A flat 3 mm cover closes each side of a warehouse robot, and this part holds it to the chassis; 6,400 are needed a year. Measured from the middle of its chassis seat, which has two M6 threads 24 mm apart in the outward direction, the cover's inner face lies 33 mm outboard at 5 mm height and leans inward by 1.3 degrees; its M4 screws sit 30 and 120 mm up from that height, and a chassis wall 5 mm high starts 24 mm outboard. The cover ends 141 mm above that same height, where a thin plastic shell continues in the same plane and must not be pushed inward, and someone may lean on the cover's top edge with 200 N.

The part has to step over a wall, follow a leaning face and back up a second panel. All of that lies in one plane, so I laser-cut the profile from 12 mm 6061-T6 plate and then only drill and tap it.

The foot is 44 mm long and 18 mm high, with two 6.6 mm holes. From it the stem reaches out 1.4 mm above the chassis wall. Its outer edge is cut to the 1.3 degree lean, so the cover lies flat. The tip runs 12 mm past the cover's end and is set back 1 mm, so it stands just behind the shell.

The weakest section is at the lower M4 thread, where 8 × 12.3 mm remains beside the hole. With 200 N at the top edge, 111 mm higher, the stress is 22,200/202 = 110 MPa, under half of yield. The threads run right through the stem, 10 to 12 mm long.

The model, in FreeCAD:

```python
"""Cover upright, lying on its side: x points outboard and y up from the middle of the seat's length, and the thickness runs from z = 0 to 12."""

import math
import FreeCAD as App
import Part
from FreeCAD import Vector

HALF_W = 348
LEAN = 1.3
EAVE_Z, SIDE_T, SIDE_SCREW_RISE = 210, 3, (30, 120)  # under the shell's edge a screwed cover closes each side
UPRIGHT_T = 12
UPRIGHT_FOOT = 18
UPRIGHT_BACK = 20
UPRIGHT_LAP = 12
SKIRT_Z = 69
RIB_Z = 62
GUARD_X = 312
GUARD_W = 44
SHEET = 2
CLEAR = {3: 3.4, 4: 4.5, 5: 5.5, 6: 6.6, 8: 9, 10: 11}
SIDES = (1, -1)


def sin(a):
    return math.sin(math.radians(a))


def cos(a):
    return math.cos(math.radians(a))


UPRIGHT_Z = RIB_Z + SHEET
FOOT_PITCH = GUARD_W - 20


def holes(points, d, depth, normal):
    """Holes that go depth below the plane."""
    return [Part.makeCylinder(d / 2, depth, p, normal * -1) for p in points]


FACE_NORMAL = Vector(cos(LEAN), sin(LEAN), 0)
FACE_UP = Vector(-sin(LEAN), cos(LEAN), 0)
UPRIGHT_FACE = Vector(HALF_W - GUARD_X, SKIRT_Z - UPRIGHT_Z, UPRIGHT_T / 2) - FACE_NORMAL * SIDE_T


def on_face(rise, depth=0):
    return UPRIGHT_FACE + FACE_UP * rise - FACE_NORMAL * depth


UPRIGHT_TAPS = [on_face(rise) for rise in SIDE_SCREW_RISE]
UPRIGHT_HOLES = [Vector(s * FOOT_PITCH / 2, UPRIGHT_FOOT, UPRIGHT_T / 2) for s in SIDES]
UPRIGHT_TAP_L = 13


def upright_outline():
    """It reaches out over the skirt to carry the side cover, and its tip stands 1 behind the edge of the shell."""
    eave, half = EAVE_Z - SKIRT_Z, GUARD_W / 2
    heel, tip = on_face(1.5), on_face(eave + UPRIGHT_LAP, 1)
    low, high = on_face(eave - 6), on_face(eave - 1, 1)
    corners = [
        (-half, 0),
        (half, 0),
        (half, heel.y),
        (heel.x, heel.y),
        (low.x, low.y),
        (high.x, high.y),
        (tip.x, tip.y),
        (UPRIGHT_BACK, tip.y),
        (UPRIGHT_BACK, UPRIGHT_FOOT),
        (-half, UPRIGHT_FOOT),
    ]
    points = [Vector(x, y, 0) for x, y in corners]
    return Part.Face(Part.makePolygon(points + points[:1]))


upright = upright_outline().extrude(Vector(0, 0, UPRIGHT_T))

# upright corners, all but the two at the bottom of the foot
corner_edges = [e for e in upright.Edges if abs(e.CenterOfMass.z - UPRIGHT_T / 2) < 0.01 and e.CenterOfMass.y > 1]
upright = upright.makeFillet(2, corner_edges)

upright = upright.cut(holes(UPRIGHT_HOLES, CLEAR[6], UPRIGHT_FOOT, Vector(0, 1, 0)))
upright = upright.cut(holes(UPRIGHT_TAPS, 4, UPRIGHT_TAP_L, FACE_NORMAL))

result = upright
Part.show(result)
```
